When a monitor's height slide reaches either end, steel meets steel. We want that contact quiet and soft.

The slide's carriage is 75 mm long and runs between two flat end tabs, 209 mm apart. It must travel 130 mm, within 2 mm. What arrives at the tab are the ends of the carriage's two side walls, each 3 mm thick, 40 mm apart over their outsides. Their ends are flat from 14 to 25 mm out from the column's face. Each tab is 46 mm wide and reaches 26 mm out from that face. Centre the part 17 mm out.

The hardest steady load is about 60 N, when someone carries the whole monitor by its head. Indoors, dry. Two per monitor, so 200,000 a year.

The travel settles the thickness: 209 - 75 - 130 leaves 4 mm, so 2 mm at each end. The same pad fits both tabs.

Natural rubber takes the knock and springs back. At 60 N the two walls press on 2 x 3 x 10 = 60 mm², which is 1 MPa. The rubber gives a little there, within the 2 mm allowed on the travel.

The pad is 44 mm wide, so it reaches 2 mm past each side wall and still lies 1 mm inside the tab's edges. Its height of 14 mm covers the walls from 14 to 24 mm out.

It is a plain rectangle with 1 mm corners, cut by a steel-rule die from self-adhesive sheet. It needs no holes or screws, and the load pushes it onto its tab.

The model, in CadQuery:

```python
"""Stop pad."""

import cadquery as cq

STOP_PAD = (44, 14, 2)

width, height, t = STOP_PAD

result = (
    cq.Workplane("XY")
    .box(width, height, t, centered=(True, True, False))
    .edges("|Z")
    .fillet(1)
)
```
